A radio module inside a drone gives off up to 2.5 W and has to lose it through the floor of the plastic body. Design the cooler that does this.

Datum: upper face of the floor, z up, in mm.
- Floor: ABS, 1.3 thick, with a window 31.3 wide and 40.4 long. The cooler goes in from above and must not drop through.
- Module: its metal shield, 21 x 27, faces down at z 2.25 over the window's middle. A soft thermal pad, 1 thick, goes between and should be squeezed to about 0.75. The module's screws press everything down.
- Guards on both sides of the window reach down to z -5.1, and the ground is at z -6.3.
- Air: propeller wash in flight, still air on the ground, up to 40 °C.
- 30,000 a year.

With the pad at 0.75 mm, 1.5 mm is left for the plate. I make it 34 mm wide, so its side edges rest 1.35 mm on the floor and the module holds it down. It needs no screws of its own.

A flat plate would offer only some 1,250 mm2 to the air. Ten fins, 1 mm thick and 4.8 high at 3.3 mm pitch, raise that to about 5,100 mm2. They end 0.3 mm above the guards' lower edge.

The section is constant, so it is sawn in 40 mm lengths from a 6063 extrusion. That costs less than milling fins, and the alloy conducts well. Tumbling takes off the burrs, and black anodising protects it.

In the wash, at perhaps 25 W/m2K, the plate runs 2.5 / (25 x 0.0051) = 20 K above the air. In still air the 2.3 mm gaps, which face down, hardly breathe, so little more than the outer envelope of the fins counts, some 1,700 mm2. At 10 W/m2K, radiation included, that gives 2.5 / (10 x 0.0017) = 147 K, which has to be tested.

So the cooler alone does not carry 2.5 W on the ground: in air of 40 °C the floor's ABS, good for about 80 °C, would soften, and the fins would burn a hand. I therefore ask the module's designer for a power limit: with the rotors stopped it must drop to 0.3 W once its shield reaches 60 °C, with the video off and only the control radio listening, as 20 K carries off only 10 x 0.0017 x 20 = 0.34 W. The fins end 1.5 mm above the ground, and grass may shut them in further, so with the rotors stopped the module must also switch off at 65 °C.

The model, in build123d:

```python
"""Heat plate. Its edges lie on the belly's floor, where the radio module holds it down through the pad."""

from build123d import *

HEAT_PLATE = (34, 40, 1.5)
FINS, FIN, FIN_PITCH, FIN_H = 10, 1, 3.3, 4.8  # they stand out through the belly, into the open air


def outline(points, plane=Plane.XY):
    """A sketch of a polygon with rounded corners."""
    with BuildSketch(plane) as sketch:
        Polygon(*[p[:2] for p in points], align=None)
        for x, y, radius in (p for p in points if len(p) > 2 and p[2]):
            fillet(sketch.vertices().sort_by_distance((x, y, 0))[0], radius)
    return sketch.sketch


def heat_plate_section():
    """x and z round the extrusion: its back, then its fins from +x to -x."""
    half, thickness = HEAT_PLATE[0] / 2, HEAT_PLATE[2]
    places = [((FINS - 1) / 2 - k) * FIN_PITCH for k in range(FINS)]
    fins = [(x + side * FIN / 2, z) for x in places for side, z in ((1, 0), (1, -FIN_H), (-1, -FIN_H), (-1, 0))]
    return [(-half, 0), (-half, thickness), (half, thickness), (half, 0), *fins]


with BuildPart() as plate:
    extrude(outline(heat_plate_section(), Plane.XZ), amount=HEAT_PLATE[1] / 2, both=True)

result = plate.part
```
